- Side plate of the unit that pulls film and sends it upward; two plates stand 520 apart. 24 a year.
- Datum: the pull roller's axis, x along the machine, z up. Its shaft is 20.
- One side takes a bearing cap (three M6 on a 100 circle), the other a gear motor (four M6, 84 square, 60 N m peak).
- Floor plate, 20 thick: its underside is at z = -234, with M6 threads at half its thickness, at x = -116, -71 and -26.
- Inlet roller: (34, -172). Tie bars: (-216, 46), (-91, 148), (-216, -154).
- Outlet roller: (-211, 118). Upper roller: (51, 146). Their front ends shift 3 either way to steer the film; the upper roller also moves 90 toward -x.
- Nip bar: (-153, ±11), with 420 N on it.
- Nip switch, on the front plate: (-73, 94), with two M4 80 apart, level with it. Its lead comes through both plates, and the nip's air hoses through the rear one.
- A guard closes the left edge (M6 at z = -179 and 51) and a lid the top (M5 at x = -181 and 21).

The plate is 320 x 405 and 15 thick. The loads are small; the thickness gives room for the M6 and M5 threads that hold guard and lid in its edges, and a firm seat for the motor.

It is cut from 6061 plate on the router with a 6 mm cutter, which also makes the 7 mm slots. The short slot, 13 long, lets the outlet roller's end shift 3 each way. The long one, 103, adds 90 of travel for the upper roller. On the front plate an M6 handwheel clamps either of them; on the rear plate M6 screws do. The wrapper's wall stands only 15 behind that plate, so no key reaches a socket screw there, and with one the upper roller's 90 of travel couldn't be used with the unit in place. Its rear screw therefore has a hexagon head, M6 x 25 on a washer. The two stand out 5.6 of the 15, and the screw lies 25 below the plate's top edge: an open 10 mm spanner, let down into the gap from above, turns it with the lid on.

A 34 hole passes the 20 shaft. Both plates carry the patterns for bearing cap and motor, so they are identical. The lower corners are cut off by 20. The nip switch's lead and the nip's air hoses share the 18 hole behind the switch; a further slot would only open the unit's side toward the rollers, so there is none. Powder coat protects the faces; the threads are masked.

CAD program (build123d, mm):

```python
"""Film unit side."""

from collections import namedtuple
from math import cos, radians, sin
from build123d import *

def both(half, middle=0):
    return middle - half, middle + half


def polar(r, angle):
    return r * cos(radians(angle)), r * sin(radians(angle))


def spread(first, last, count):
    return [first + (last - first) * k / (count - 1) for k in range(count)]


RIVET_HOLE = {5: 7, 6: 9, 8: 11}  # walls thinner than a screw's diameter take a rivet nut
PITCH = {3: 0.5, 4: 0.7, 5: 0.8, 6: 1, 8: 1.25, 10: 1.5, 12: 1.75, 16: 2, 22: 1}
CLEARANCE = {3: 3.4, 4: 4.5, 5: 5.5, 6: 6.6, 8: 9, 10: 11, 12: 13.5}
HEADS = {"cap": {3: (5.5, 3, 2.5), 4: (7, 4, 3), 5: (8.5, 5, 4), 6: (10, 6, 5), 8: (13, 8, 6), 10: (16, 10, 8), 12: (18, 12, 10)}}  # ISO 4762: across, high, key
HEADS["button"] = {4: (7.6, 2.2, 2.5), 5: (9.5, 2.75, 3), 6: (10.5, 3.3, 4), 8: (14, 4.4, 5)}  # ISO 7380
HEADS["set"] = {5: (5, 0, 2.5), 6: (6, 0, 3), 8: (8, 0, 4)}  # ISO 4026
ROLLER_D = 40
SIDE_T = 10
FILM_UNIT_W, UNWINDER_W = 520, 670
DRIVE_HOLES = 42
FILM_Z = 150
PLINTH_H = 110
FILM_FOOT_X, PULL_X, PULL_Z = 2630, 2701, 344
NIP_REACH = 42
FILM_UNIT_X, FILM_UNIT_TOP, FILM_SIDE_T, FILM_UNIT_Y = (2460, 2780), 515, 15, -275
PULL_D, NIP_SQUEEZE, NIP_SWITCH_XZ = 100, 0.8, (2628, 438)
NIP_FOOT = 36
FILM_WHEELS, TRACKING = [(2490, 462), (2752, 490)], 3  # x and z of the handwheels; each clamps a roller's front end, so far off square at most
FILM_ROLLER_XZ = [(2735, FILM_Z + 22), (PULL_X - (PULL_D + ROLLER_D) / 2 + NIP_SQUEEZE, PULL_Z), *FILM_WHEELS]  # inlet, nip, outlet and upper roller
FILM_OUT = FILM_UNIT_Y - FILM_SIDE_T
UNWINDER_X = 4120
UNWINDER_Y = -2175
SPLICE_SWITCH_YZ = (108, 465)
CUT = Mode.SUBTRACT
WAYS = {"+x": (1, 0, 0), "-x": (-1, 0, 0), "+y": (0, 1, 0), "-y": (0, -1, 0), "+z": (0, 0, 1), "-z": (0, 0, -1)}
ACROSS = {"+x": "+y", "-x": "-y", "+y": "-x", "-y": "+x", "+z": "+x", "-z": "+x"}
Screws = namedtuple("Screws", "head d length grip places sunk nut", defaults=[0, False])


def at(x, y, z, way="+z", turn=0):
    """A place whose z points that way; where that way is level, its y points up."""
    return Plane((x, y, z), WAYS[ACROSS[way]], WAYS[way]).location * Rot(0, 0, turn)


def grid(xs, ys, zs, way="+z", turn=0):
    xs, ys, zs = (v if hasattr(v, "__iter__") else [v] for v in (xs, ys, zs))
    return [at(x, y, z, way, turn) for x in xs for y in ys for z in zs]


def bolt_circle(d, count, z, way="+z", start=0):
    return [at(*polar(d / 2, start + 360 * k / count), z, way) for k in range(count)]


def each(frames, *places):
    return [frame * place for frame in frames for place in places]


def spot(place, x=0, y=0, z=0):
    return tuple(round(v, 9) for v in (place * Pos(x, y, z)).position)


def heading(place):
    return tuple(round(v, 6) for v in place.z_axis.direction)


def plane(axis, offset):
    return axis.offset(offset) if isinstance(axis, Plane) else {"x": Plane.YZ.offset(offset), "y": Plane.XZ.offset(-offset), "z": Plane.XY.offset(offset)}[axis]


def outline(on, points):
    """A closed sketch through points (u, v) or (u, v, corner radius)."""
    with BuildSketch(on) as sketch:
        Polygon(*[p[:2] for p in points], align=None)
        for p in points:
            if len(p) > 2:
                fillet(sketch.vertices().sort_by_distance((*p[:2], 0))[0], p[2])
    return sketch.sketch


def prism(axis, start, end, *points, mode=Mode.ADD):
    extrude(outline(plane(axis, start), points), amount=end - start, dir=axis.z_dir if isinstance(axis, Plane) else WAYS["+" + axis], mode=mode)


def pad(axis, start, end, w, h, r, *centres, mode=Mode.ADD):
    """Rectangles w x h with corner radius r, extruded along the axis."""
    with BuildSketch(plane(axis, start)) as sketch:
        with Locations(*centres or [(0, 0)]):
            RectangleRounded(w, h, r) if r else Rectangle(w, h)
    extrude(sketch.sketch, amount=end - start, dir=WAYS["+" + axis], mode=mode)


def rod(axis, start, end, d, *centres, mode=Mode.ADD):
    with BuildSketch(plane(axis, start)) as sketch:
        with Locations(*centres or [(0, 0)]):
            Circle(d / 2)
    extrude(sketch.sketch, amount=end - start, dir=WAYS["+" + axis], mode=mode)


def bore(axis, start, end, d, *centres):
    rod(axis, start, end, d, *centres, mode=CUT)


def tapped(d, depth, *places):
    """Threads down from these places, with the core hole two pitches deeper."""
    with Locations(*places):
        for across, deep in ((d, depth), (round(d - PITCH[d] + 0.001, 1), depth + 2 * PITCH[d])):
            Cylinder(across / 2, deep, align=(Align.CENTER, Align.CENTER, Align.MAX), mode=CUT)


def screws_in(part, places, screws, depths):
    """Those screws that pass through a copy of the piece at one of these depths, in the piece's own frame."""
    box, found = part.bounding_box(), {}
    spans = list(zip(box.min, box.max))
    for local in (place.inverse() * screw for place in places for screw in screws.places):
        head, way = tuple(local.position), heading(local)
        if any(all(low < v - depth * w < high for (low, high), v, w in zip(spans, head, way)) for depth in depths):
            found[tuple(round(v + 0.013, 1) for v in head + way)] = local
    return list(found.values())


def clearance_holes(part, places, *patterns):
    for screws in patterns:
        with Locations(*screws_in(part, places, screws, spread(0.5, screws.grip - 0.5, 9))):
            Cylinder(CLEARANCE[screws.d] / 2, screws.grip, align=(Align.CENTER, Align.CENTER, Align.MAX), mode=CUT)
            if screws.sunk:
                Cylinder(HEADS[screws.head][screws.d][0] / 2 + 1, screws.sunk, align=(Align.CENTER, Align.CENTER, Align.MIN), mode=CUT)


def thread_depth(screws):
    return screws.length - screws.grip + 2 * PITCH[screws.d]


def tapped_holes(part, places, *patterns):
    """Where the drill would break out behind, the thread goes right through; a thin wall gets the hole for a rivet nut."""
    solid = part.solid()
    for screws in patterns:
        holes, depth = each(screws_in(part, places, screws, [screws.grip + 1]), Pos(0, 0, -screws.grip)), thread_depth(screws)
        if screws.nut:
            with Locations(*holes):
                Cylinder(RIVET_HOLE[screws.d] / 2, 2 * screws.d, align=(Align.CENTER, Align.CENTER, Align.MAX), mode=CUT)
            continue
        point = depth + 2 * PITCH[screws.d] + 0.3 * screws.d
        blind = [solid.is_inside(spot(hole, 0.4 * screws.d, 0.3 * screws.d, -point)) for hole in holes]
        for kind in set(blind):
            tapped(screws.d, depth if kind else point, *[hole for hole, b in zip(holes, blind) if b == kind])


FILM_UNIT_SIDE_AT = grid(PULL_X, (FILM_OUT, FILM_UNIT_Y + FILM_UNIT_W), PULL_Z)
FILM_ROLLERS = [at(x, FILM_UNIT_Y, z, "+y") for x, z in FILM_ROLLER_XZ[:1] + FILM_WHEELS]
FILM_TIES = [at(x, FILM_UNIT_Y, z, "+y") for x, z in ((2485, 390), (2610, 492), (2485, 190))]
FILM_ENDS = at(0, 0, -FILM_SIDE_T, "-z"), at(0, 0, FILM_UNIT_W + FILM_SIDE_T)
FILM_UNIT_SCREWS = Screws("button", 6, 25, 15, each(FILM_ROLLERS[:1], *FILM_ENDS) + each(FILM_ROLLERS[1:], FILM_ENDS[1]) + each(FILM_TIES + grid(spread(*both(45, FILM_FOOT_X), 3), FILM_UNIT_Y, PLINTH_H + 10, "+y"), *FILM_ENDS))  # the upper roller's rear one has a hexagon head instead, on a washer; its hole is the same
NIP = Pos(FILM_ROLLER_XZ[1][0], FILM_UNIT_Y + FILM_UNIT_W / 2, PULL_Z)
NIP_BAR = NIP * at(-NIP_FOOT - NIP_REACH - 6, -FILM_UNIT_W / 2, 0, "+y")
NIP_BAR_SCREWS = Screws("button", 6, 25, 15, each([NIP_BAR], *grid(0, both(11), -FILM_SIDE_T, "-z"), *grid(0, both(11), FILM_UNIT_W + FILM_SIDE_T)))
FILM_LID_AT = [Pos(0, FILM_UNIT_Y + FILM_UNIT_W / 2, FILM_UNIT_TOP)]
FILM_LID_SCREWS = Screws("button", 5, 16, 4, each(FILM_LID_AT, *grid((2520, 2722), both((FILM_UNIT_W + FILM_SIDE_T) / 2), 4)))
PULL = at(PULL_X, FILM_UNIT_Y, PULL_Z, "+y")
BEARING_CAP_AT = [PULL * at(0, 0, -FILM_SIDE_T, "-z")]
BEARING_CAP_SCREWS = Screws("button", 6, 25, 18, each(BEARING_CAP_AT, *bolt_circle(100, 3, 18, start=90)))
PULL_DRIVE = PULL * at(0, 0, FILM_UNIT_W + FILM_SIDE_T, turn=-90)
PULL_DRIVE_SCREWS = Screws("cap", 6, 20, 10, each([PULL_DRIVE], *grid(both(DRIVE_HOLES), both(DRIVE_HOLES), 10)))
NIP_SWITCH_AT = [at(NIP_SWITCH_XZ[0], FILM_OUT, NIP_SWITCH_XZ[1], "-y")]
NIP_SWITCH_SCREWS = Screws("button", 4, 10, 4, each(NIP_SWITCH_AT, *grid(both(40), 0, 4)))
FILM_GUARD_AT = [at(FILM_UNIT_X[0], FILM_UNIT_Y + FILM_UNIT_W / 2, 280, "-x")]
FILM_GUARD_SCREWS = Screws("button", 6, 16, 8, each(FILM_GUARD_AT, *grid(both((FILM_UNIT_W + FILM_SIDE_T) / 2), both(115), 8)))
UNWINDER = at(UNWINDER_X, UNWINDER_Y, 0, "-x")  # the film's unwinder, away from this plate; it has a switch of the same kind
SPLICE_SWITCH = UNWINDER * at(*SPLICE_SWITCH_YZ, UNWINDER_W + SIDE_T, turn=90)
NIP_SWITCH_AT += [SPLICE_SWITCH]

with BuildPart() as p:
    x0, x1, low, top = FILM_UNIT_X[0] - PULL_X, FILM_UNIT_X[1] - PULL_X, PLINTH_H - PULL_Z, FILM_UNIT_TOP - PULL_Z
    prism("y", 0, FILM_SIDE_T, (x0, low + 20), (x0 + 20, low), (x1 - 20, low), (x1, low + 20), (x1, top, 6), (x0, top, 6))
    bore("y", 0, FILM_SIDE_T, 34)
    bore("y", 0, FILM_SIDE_T, 18, (NIP_SWITCH_XZ[0] - PULL_X, NIP_SWITCH_XZ[1] - PULL_Z))
    for (x, z), reach in zip(FILM_WHEELS, (0, 90)):  # the upper roller's long slot also sets the film's length to the print mark; its rear screw has a hexagon head, for a spanner from above
        pad("y", 0, FILM_SIDE_T, reach + 2 * TRACKING + 7, 7, 3.4, (x - PULL_X - reach / 2, z - PULL_Z), mode=CUT)
    clearance_holes(p.part, FILM_UNIT_SIDE_AT, FILM_UNIT_SCREWS, NIP_BAR_SCREWS)
    tapped_holes(p.part, FILM_UNIT_SIDE_AT, BEARING_CAP_SCREWS, PULL_DRIVE_SCREWS, NIP_SWITCH_SCREWS, FILM_GUARD_SCREWS, FILM_LID_SCREWS)

result = p.part
```
